Behind a toy robot's clear visor, everything must look black except two lit eyes and a smile. This part does the blacking out.

Datum: the foremost point of the visor's front, on the face's middle line; heights up, depths rearwards, in mm.

- The visor's inner face is part of a sphere of radius 230, at depth 1.1. Its skirt, 1.1 thick, leaves a pocket about 63.8 wide, from height −12.4 to 40.2, with large round corners and sides that lean in slightly towards the top. The visor is cemented to the mask there, and nothing else holds it.
- A diffuser lies behind, from depth 2.2. Its lenses reach forward into the mask: two upright ovals, 13.3 × 23.7, at ±17.1 and height 15.2, and a curved bar 1.4 thick and 8.8 long, its ends centred at height 5.5 and its middle 0.8 lower.
- A light baffle, 1.1 thick, stands with its front at depth 15.6. It has screw holes at heights −6 and 34 on the middle line, for 2.2 × 6.5 thread-forming screws from behind.
- It must survive 850 mm drops.
- Quantity: 100,000 a year.

Between visor and diffuser there is 1.1 mm, so the mask is a 1.1 mm shell on the same 230 mm sphere. It fits the visor's pocket with 0.15 mm of clearance all round. Left bare, this gap and the visor's skirt would be a clear ring 1.25 mm wide, through which the head's inside shows. So the cement fills the gap all round, and once it has set, the skirt's back and outer edge and the filled gap are painted black, with a paint of a kind safe on the clear visor. A cap over the eyes and the smile keeps the paint out of them. The windows are 0.15 mm larger than the lenses on every side: ovals of 13.6 × 24 mm and a 1.7 mm curved slot. That lets the lenses enter freely and leaves only a thin line of light round them.

Two 4.4 mm bosses on the middle line reach back to the baffle. They are about 13 mm long at the bottom and 11 mm at the top, because the sphere curves back there. Each screw has 5.4 mm of thread. The holes run on almost to the plate, so there is no solid lump behind the visible black face. But the wall round each hole is still about 1.5 mm thick at its root, where a 1.1 mm plate bears only about 0.7 mm without a sink mark. The mould therefore has a fine matt texture on the face side, to hide two shallow marks.

Black ABS is opaque and tough enough for the drop. The windows and bosses all point along the draw, so an injection mould without slides forms them.

The part in CadQuery (millimetres):

```python
"""Face mask, drawn in its place in the robot: the brief's datum lies at (0, -36.9, 92), with y rearwards and z up."""

import math
import cadquery as cq

DRAFT = 0.6
GAP, PLAY = 0.15, 0.2  # clearance a side between mouldings: round small ones, round large ones
PILOT = 1.75
BOSS = 4.4
FACE_R = 230
FACE_Z = 92
FACE_Y = -36.9
VISOR_T, FACE_T = 1.1, 2.2  # the clear visor alone, and with the black mask behind it
HEAD_CROWN, HEAD_TUCK = 1.3, (0.2, 2.5)  # how far the corners fall back: in height, and in width below and above
MOUTH = (33.2, 78.3, 133.5, 16)  # the face opening
EYE_X, EYE_Z, EYE_SIZE = 17.1, 107.2, (13.6, 24)
SMILE_W, SMILE_Z, SMILE_SAG, SMILE_T = 7.4, 97.5, 0.8, 1.7
BAFFLE_Y = -21.3
FACE_SCREWS_Z = (86, 126)
Y = cq.Vector(0, 1, 0)
SIDES = (1, -1)


def tan(degrees):
    return math.tan(math.radians(degrees))


def post(at, way, d, length, draft=DRAFT):
    """A drafted boss, or the pin that cores a hole: d across at its tip `at`, growing along `way`."""
    return cq.Workplane(obj=cq.Solid.makeCone(d / 2, d / 2 + length * tan(draft), length, at, way))


def closed(ring):
    """A half ring with its two mirrored neighbours."""
    return [cq.Vector(-ring[1].x, ring[1].y, ring[1].z), *ring, cq.Vector(-ring[-2].x, ring[-2].y, ring[-2].z)]


def pilot(mouth, way, depth):
    """The hole for a thread-forming screw, with its lead-in."""
    lead_in = cq.Solid.makeCone(PILOT / 2 + 0.25, PILOT / 2, 0.3, mouth, way)
    return post(mouth + way * depth, way * -1, PILOT - depth * tan(0.5), depth, 0.5).union(cq.Workplane(obj=lead_in))


def face_ball(y):
    """The solid behind the face's sphere, moved to y."""
    return cq.Workplane("XY", origin=(0, y + FACE_R, FACE_Z)).sphere(FACE_R)


def eyes():
    """The two oval light windows, drawn through the face."""
    return (
        cq.Workplane("XZ", origin=(0, -25, 0))
        .pushPoints([(s * EYE_X, EYE_Z) for s in SIDES])
        .ellipse(EYE_SIZE[0] / 2, EYE_SIZE[1] / 2)
        .extrude(20)
    )


def smile():
    r = (SMILE_W ** 2 / 4 + SMILE_SAG ** 2) / (2 * SMILE_SAG)
    bottom = SMILE_Z - SMILE_SAG
    angle = math.asin(SMILE_W / 2 / r)
    (x0, z0), (x1, z1) = (
        (q * math.sin(angle), bottom + r - q * math.cos(angle)) for q in (r + SMILE_T / 2, r - SMILE_T / 2)
    )
    return (
        cq.Workplane("XZ", origin=(0, -25, 0))
        .moveTo(-x0, z0)
        .threePointArc((0, bottom - SMILE_T / 2), (x0, z0))
        .tangentArcPoint((x1, z1), relative=False)
        .threePointArc((0, bottom + SMILE_T / 2), (-x1, z1))
        .tangentArcPoint((-x0, z0), relative=False)
        .close()
        .extrude(20)
    )


def mask_outline():
    inset = PLAY + VISOR_T + GAP
    w, z0, z1, r = MOUTH[0] - inset, MOUTH[1] + inset, MOUTH[2] - inset, MOUTH[3] - inset
    low, top = HEAD_TUCK
    h, c = z1 - z0, HEAD_CROWN
    ring = ((0, z0), (w / 4, z0), (w - low - r, z0 + 0.6 * c), (w - low, z0 + c), (w - low / 2, z0 + c + r), (w, z0 + 0.45 * h), (w, z0 + 0.55 * h),
            (w - 0.6 * top, z1 - c - r), (w - top, z1 - c), (w - top - r, z1 - 0.6 * c), (w / 4, z1), (0, z1))
    p = closed([cq.Vector(x, -42, z) for x, z in ring])
    points = [(a + b * 4 + c) * (1 / 6) for a, b, c in zip(p, p[1:], p[2:])]
    half = cq.Edge.makeSpline(
        points,
        tangents=[(p[2] - p[0]) * 0.5, (p[-1] - p[-3]) * 0.5],
        parameters=[float(k) for k in range(len(points))],
        scale=False,
    )
    front = cq.Wire.assembleEdges([half, half.mirror("YZ")])
    return cq.Workplane(obj=cq.Solid.makeLoft([front, front.moved(cq.Location(cq.Vector(0, 16, 0)))]))


def make_face_mask():
    """Black behind the visor but for the eyes and the smile.

    The face side has a fine matt texture. Once the mask is cemented in, the visor's skirt and the filled gap are painted black.
    """
    mask = mask_outline().intersect(face_ball(FACE_Y + VISOR_T)).cut(face_ball(FACE_Y + FACE_T))
    screws = [cq.Vector(0, BAFFLE_Y, z) for z in FACE_SCREWS_Z]
    for at in screws:
        mask = mask.union(post(at, Y * -1, BOSS, 18).intersect(face_ball(FACE_Y + FACE_T - 0.5)))
    mask = mask.cut(eyes()).cut(smile())
    for at in screws:
        mask = mask.cut(pilot(at, Y * -1, 14).intersect(face_ball(FACE_Y + FACE_T + 0.2)))
    return mask


result = make_face_mask()
```
